One piece has to hold the motor and the propeller's bearings of a toy quadcopter's rotor, so that their gears mesh however the body closes. Datum: the propeller's axis, z = 0 at the body's seam, x outward.
- Motor: can 8.1 ±0.1 mm, 16.7 long, upright at x = -10.8, lower face at z = -9, pinion of 3.5 mm downward. Stall torque 4.8 mN m. The space round it is 13 mm wide.
- Bearings: two bronze bushes, 4 mm outside, 3 long, with 5 x 0.6 mm flanges whose outer faces lie at z = -8.1 and 14.4.
- Gear wheel: radius 9.6 mm, top at z = -10.2.
- Body: ledges at z = -7 with 1.4 mm pins at y = ±11.4; a 1.4 mm screw at x = -22 clamps between z = -7 and -6. Two blades of the upper shell, at y = ±7.6, reach down to z = -6 and hold the piece on the ledges against the lift. The top passes a 5.8 mm hole.
- Lift 0.56 N. Damp air to 35 °C.
- 400,000 a year.

Gear centres of 10.8 mm matter most here. One half of the mould forms the seats of the motor and the upper bush, the other half that of the lower bush, so the two must line up closely. PA6 is tough enough to grip pressed-in metal without splitting.

A tube, 6 mm across at its foot and slimmer at the top, takes a bush at each end. The seats are 3.9 mm, 0.1 mm under the bushes. Damp makes PA6 grow about 0.7%, or 0.027 mm here, so the grip remains.

The motor stands in a cup with a bore of 8.3 mm. Three ribs on a 7.8 mm circle grip any can from 8.0 to 8.2 mm, which a plain bore would not do. A ledge at the bottom sets its height, and its 5 mm hole lets the pinion through. A 0.8 mm web ties cup and tube together.

A plate 1 mm thick fits the clamping gap. Its wings drop over the two pins, and its tail takes the screw.

CAD program (FreeCAD, mm):

```python
"""Drive carrier."""

import math
import FreeCAD as App
import Part
from FreeCAD import Vector

WALL = 0.8
RIB_DRAFT = 0.6
CLEAR_D = 1.6
CARRIER_SCREW_X = -22
MODULE = 0.3
PINION_TEETH = 9
GEAR_TEETH = 63
MOTOR_X = -MODULE * (PINION_TEETH + GEAR_TEETH) / 2
MOTOR_D = 8.1
MOTOR_Z = -9
MOTOR_PLAY, MOTOR_PRESS = 0.2, 0.3  # in the cup, and at its three ribs, for a can of 8.1 +-0.1
BUSH_D = 4
BUSH_LENGTH = 3
BUSH_FLANGE = 0.6
BUSH_SEAT = BUSH_LENGTH - BUSH_FLANGE + 0.2
BUSH_PRESS = 0.1
TUBE_Z = (-7.5, 13.8)
TUBE_D, TUBE_BORE = 6, 3.7
PLATE_Z, PLATE_TOP = -7, -6  # of the carrier's plate
CUP_Z = (-9.7, 0)
CUP_LEDGE_D = 5
CARRIER_PIN_Y, CARRIER_PIN_D = 11.4, 1.4
CARRIER_WING, CARRIER_TAIL = 3.2, 4.8


def slope(degrees):
    return math.tan(math.radians(degrees))


def peg(d, z0, z1, draft=0, x=0, y=0):
    """A round peg, boss or hole that is d across at z0, and widens by draft on its way to z1."""
    base, way = Vector(x, y, z0), Vector(0, 0, z1 - z0)
    length = abs(z1 - z0)
    if draft:
        return Part.makeCone(d / 2, d / 2 + length * slope(draft), length, base, way)
    return Part.makeCylinder(d / 2, length, base, way)


def slot(a, b, width):
    """A plate with round ends about a and b, as thick as the carrier's plate."""
    along = (b - a).normalize() * (width / 2)
    side = Vector(-along.y, along.x, 0)
    outline = [
        Part.LineSegment(a - side, b - side),
        Part.Arc(b - side, b + along, b + side),
        Part.LineSegment(b + side, a + side),
        Part.Arc(a + side, a - along, a - side),
    ]
    face = Part.Face(Part.Wire([curve.toShape() for curve in outline]))
    return face.extrude(Vector(0, 0, PLATE_TOP - PLATE_Z))


def carrier_bores():
    """The shaft's bore with its two bush seats, and the motor's seat with three ribs that grip the can."""
    shaft = peg(TUBE_BORE, TUBE_Z[1], TUBE_Z[0], -RIB_DRAFT)
    for z, way in ((TUBE_Z[0], 1), (TUBE_Z[1], -1)):
        shaft = shaft.fuse(peg(BUSH_D - BUSH_PRESS, z, z + way * BUSH_SEAT))
        shaft = shaft.fuse(peg(BUSH_D + 0.4, z, z + way * 0.5, -35))
    rib_top = CUP_Z[1] - 0.6
    rib = peg(1, MOTOR_Z, rib_top, 0, (MOTOR_D - MOTOR_PRESS + 1) / 2)
    rib = rib.makeChamfer(0.35, [e for e in rib.Edges if abs(e.CenterOfMass.z - rib_top) < 0.01])
    motor = peg(MOTOR_D + MOTOR_PLAY, MOTOR_Z, CUP_Z[1], RIB_DRAFT)
    for k in range(3):
        motor = motor.cut(rib.rotated(Vector(0, 0, 0), Vector(0, 0, 1), 60 + 120 * k))
    motor = motor.fuse(peg(CUP_LEDGE_D, CUP_Z[0], MOTOR_Z))
    return [shaft, motor.translated(Vector(MOTOR_X, 0, 0))]


plate = slot(Vector(0, -CARRIER_PIN_Y, PLATE_Z), Vector(0, CARRIER_PIN_Y, PLATE_Z), CARRIER_WING)
plate = plate.fuse(slot(Vector(CARRIER_SCREW_X, 0, PLATE_Z), Vector(0, 0, PLATE_Z), CARRIER_TAIL))
for y in (CARRIER_PIN_Y, -CARRIER_PIN_Y):
    plate = plate.cut(peg(CARRIER_PIN_D + 0.2, PLATE_Z, PLATE_TOP, 0, 0, y))
plate = plate.cut(peg(CLEAR_D, PLATE_Z, PLATE_TOP, 0, CARRIER_SCREW_X))

tube = [peg(TUBE_D, PLATE_Z, z, -RIB_DRAFT) for z in TUBE_Z]
cup = [peg(MOTOR_D + MOTOR_PLAY + 2 * WALL + 0.2, PLATE_Z, z, -RIB_DRAFT, MOTOR_X) for z in CUP_Z]

# The web between the cup and the tube
web_top = CUP_Z[1] - 1
top_y = WALL / 2
foot_y = top_y + (web_top - PLATE_TOP) * slope(RIB_DRAFT)
web = Part.Face(Part.makePolygon([
    Vector(MOTOR_X, -foot_y, PLATE_TOP),
    Vector(MOTOR_X, foot_y, PLATE_TOP),
    Vector(MOTOR_X, top_y, web_top),
    Vector(MOTOR_X, -top_y, web_top),
    Vector(MOTOR_X, -foot_y, PLATE_TOP),
])).extrude(Vector(-MOTOR_X, 0, 0))

carrier = plate.multiFuse(tube + cup + [web]).removeSplitter()
for bore in carrier_bores():
    carrier = carrier.cut(bore)

result = carrier.removeSplitter()
Part.show(result)
```
